On an underwater drone, a rail stands above the port side of the deck and reaches far aft. This part joins its front end to the deck. The datum is the rear deck screw at deck level: x forward, y outboard, z up.

- Deck screws: M5, at x = 0 and 34, y = 0.
- Rail: aluminium tube 20 mm wide and 30 mm high. Its underside is at z = 25, its outer face at y = 13 and its front end at x = 16.
- Rail bolts: M5, crosswise, at x = -18 and 8, z = 40.
- A lock nut hangs 6.2 mm below the rail at x = -4, y = 3.
- Load: a hand pushes down with 100 N on the rail's rear end, at x = -255.
- Salt water; mass counts.
- Ten a year.

The push makes a moment of about 25 N m at the rail bolts. These stand 26 mm apart, so each sees roughly 1 kN, and the plate behind them should be stiff. I use an upright web 8 mm thick against the rail's outer face, with a foot of the same thickness turned inward under the rail. Its top at z = 8 stays well below the hanging nut.

The rail tends to tip the foot about its rear edge, 9 mm behind the rear screw. The front screw, 43 mm from that edge, then carries about 550 N, which M5 takes easily.

Bent sheet would need a radius just where web meets foot. At ten a year I mill the piece from a 6061-T6 block in two set-ups instead, and anodise it. The web slopes away in front and has a window between foot and bolts, since little load passes there.

The model, in build123d:

```python
"""Port gusset. The axes point as in the brief, but the origin lies 270 mm ahead of the rear deck screw and 21 mm outboard of it, at deck level."""

from build123d import *

CLEAR = {3: 3.4, 4: 4.5, 5: 5.5}
FRAME_HOLE = 5.8
GUIDE_Y = 87
GUSSET_FEET, GUSSET_BOLTS, GUSSET_FOOT, GUSSET_T = (-270, -236), (-288, -262), 30, 8
UP_RAIL_Y = 90
UP_RAIL_Z = 40
UP_RAIL_W = 20
UNDER = (Align.CENTER, Align.CENTER, Align.MAX)


def bore(d, depth):
    Cylinder(d / 2, depth, align=UNDER, mode=Mode.SUBTRACT)


def outline(points, radius=0, plane=Plane.XY):
    area = sum(a[0] * b[1] - b[0] * a[1] for a, b in zip(points, [*points[1:], points[0]]))
    with BuildSketch(plane) as sketch:
        Polygon(*(points if area > 0 else points[::-1]), align=None)
        if radius:
            fillet(sketch.vertices(), radius)
    return sketch.sketch


GUSSET_X0, GUSSET_X1 = -279, -226
GUSSET_WEB = [(GUSSET_X1, 0), (GUSSET_X1, 10), (-255, 52), (-295, 52), (-295, 28), (GUSSET_X0, 26), (GUSSET_X0, 0)]
GUSSET_WINDOW = [(-270, 14), (-241, 14), (-253, 30), (-270, 30)]
GUSSET_Y = UP_RAIL_Y + UP_RAIL_W / 2 + GUSSET_T


def make_starboard_gusset():
    with BuildPart() as gusset:
        with BuildSketch(Plane.XZ) as web:
            add(outline(GUSSET_WEB))
            fillet(web.vertices().sort_by_distance((*GUSSET_WEB[-2], 0))[0], 5)
            add(outline(GUSSET_WINDOW, 3.5), mode=Mode.SUBTRACT)
            with Locations(*[(x, UP_RAIL_Z) for x in GUSSET_BOLTS]):
                Circle(CLEAR[5] / 2, mode=Mode.SUBTRACT)
        extrude(amount=-GUSSET_T)
        with Locations((GUSSET_X0, 0)):
            Box(GUSSET_X1 - GUSSET_X0, GUSSET_FOOT, GUSSET_T, align=Align.MIN)
        with Locations(*[(x, GUSSET_Y - GUIDE_Y, GUSSET_T) for x in GUSSET_FEET]):
            bore(FRAME_HOLE, GUSSET_T)
    return gusset.part


with BuildPart() as gusset:
    mirror(make_starboard_gusset(), Plane.XZ)

result = gusset.part
```
